A painting gantry stands on four hollow posts, and this part joins each post to the concrete floor. Take the post's axis at floor level as the datum. The post is 140 x 140 mm with a wall of 3 or 4 mm, stands centrally on the part and is closed at its top. Four M16 anchors rise from the floor on a square of 186 mm, each with a 30 mm washer. An earth lead with an M6 ring lug arrives 107 mm from the axis, square to one face of the post. The post presses down with 4 kN, and a run into the end stops adds a tilting moment of about 1.5 kN m. The floor is wet at times and solvent vapour is about. Up to 280 x 280 mm of floor is free. We need 96 a year.

The part has to pass a tilting moment from a thin-walled post into four anchors. A flat S235 plate does it: laser-cut, welded under the post and painted with it.

Two anchors share the pull: 1.5 kN m / (2 x 0.186 m) = 4.0 kN each. They sit 23 mm outside the post's face, so the plate bends there with 2 x 4.0 x 23 = 184 N m. At 240 wide and 12 thick that is 32 MPa, far below yield; the thickness serves stiffness, since any tilt of the foot is multiplied at the top of the post.

The 240 mm square leaves 27 mm from each anchor's centre to the edge, and the washers clear the post's corners by more than 17 mm. The anchor holes are 18 mm. A 20 mm hole in the middle vents the post, which would otherwise be welded shut at both ends. The earth screw has its own M6 thread, the full 12 mm deep, and its seat stays free of paint.

The model, in FreeCAD:

```python
"""Foot plate."""

import FreeCAD as App
import Part
from FreeCAD import Vector

FOOT, FOOT_T, ANCHOR_PITCH = 240, 12, 186
EARTH_Y = -107
CLEAR = {3: 3.4, 4: 4.5, 5: 5.5, 6: 6.6, 8: 9, 12: 13.5, 16: 18}


def square(across):
    return [(i * across / 2, k * across / 2) for i in (-1, 1) for k in (-1, 1)]


def drill(d, places):
    """Through-hole cutters, 1 mm proud of both faces."""
    return [Part.makeCylinder(d / 2, FOOT_T + 2, Vector(x, y, -1)) for x, y in places]


ANCHOR_HOLES = drill(CLEAR[16], square(ANCHOR_PITCH))
EARTH_HOLE = drill(6, [(0, EARTH_Y)])

foot = Part.makeBox(FOOT, FOOT, FOOT_T, Vector(-FOOT / 2, -FOOT / 2, 0))
corners = [e for e in foot.Edges if abs(e.BoundBox.ZLength - FOOT_T) < 0.01]
foot = foot.makeFillet(10, corners)
vent = drill(20, [(0, 0)])  # vents the post
foot = foot.cut(vent + ANCHOR_HOLES + EARTH_HOLE)

result = foot
Part.show(result)
```
